Please design the beam over the door opening of an outdoor steel cabinet. Measure back from the cabinet's face and up or down from the opening's top edge.

- It spans 1566 mm between two corner posts and joins both.
- Two doors, 25 deep, shut flush with the face on 3 mm pads, so they need a stop 28 behind it.
- A latch rod hooks behind that stop. Its near side runs 33.4 behind the face. Its tip rises to the top edge, and drops 25 to release.
- A strike plate, 164 wide and 2.66 thick, goes on the back of the stop, centred 12 below the edge. Wind on the door loads it with 300 N.
- The roof's underside is 94.6 above the edge. Its skirt hangs 5 in front of the face, down to 53 above the edge. Roof ribs start 40 behind the face.

Rain and road salt reach it. We need 400 a year.

The beam has to close the gap under the roof, stop the doors and hold a latch. One folded strip does all three: 2.66 mm mild steel, laser cut, with three bends, then welded between the posts and powder coated with the shell.

The face is 93 high. That ends 1.6 mm under the roof and laps 40 behind the skirt, which keeps driven rain out. A 30 mm flange turned back along the top stiffens the long edge, and stays 10 clear of the ribs.

At the bottom the sheet runs back 28 and turns down 20 as the doors' stop. The released rod tip is 25 down, so it clears the lip by 5. Lip and strike plate together end 33.3 behind the face, just short of the rod.

At worst the latch's 300 N acts at the lip's edge, 20 below the bend. The rod presses on one spot, and its load spreads at about 45 degrees each way, to 40 mm of the bend. Even without the strike plate's help that is 6000/47 = 128 MPa, against a yield of 235, so the lip needs no gussets.

The part in FreeCAD (millimetres):

```python
"""Header."""

import math
import FreeCAD as App
import Part
from FreeCAD import Vector

T = 2.66  # 12 gauge sheet, and its inside bend radius
WALL_TOP = 1488
HEADER_FLANGE = 30
POST_X = 783
REBATE = 28
HEADER_Z = 1395
LIP = 20


def outline(points, x):
    """A closed face across X, with square corners; a third number rounds that corner."""
    corners = []
    for before, (y, z, *radius), after in zip(points[-1:] + points, points, points[1:] + points[:1]):
        p = Vector(x, y, z)
        if radius:
            r = radius[0]
            a, b = ((Vector(x, *q[:2]) - p).normalize() for q in (before, after))
            corners.append([p + a * r, p + (a + b) * (r * (1 - math.sqrt(0.5))), p + b * r])
        else:
            corners.append([p])
    edges = []
    for this, following in zip(corners, corners[1:] + corners[:1]):
        if len(this) == 3:
            edges.append(Part.Arc(*this).toShape())
        edges.append(Part.makeLine(this[-1], following[0]))
    return Part.Face(Part.Wire(edges))


def make_header():
    high = WALL_TOP - HEADER_Z
    section = outline([
        (HEADER_FLANGE, high),
        (0, high, 2 * T),
        (0, 0, 2 * T),
        (REBATE, 0, T),
        (REBATE, -LIP),
        (REBATE + T, -LIP),
        (REBATE + T, T, 2 * T),
        (T, T, T),
        (T, high - T, T),
        (HEADER_FLANGE, high - T),
    ], -POST_X)
    return section.extrude(Vector(2 * POST_X, 0, 0))


result = make_header()
Part.show(result)
```
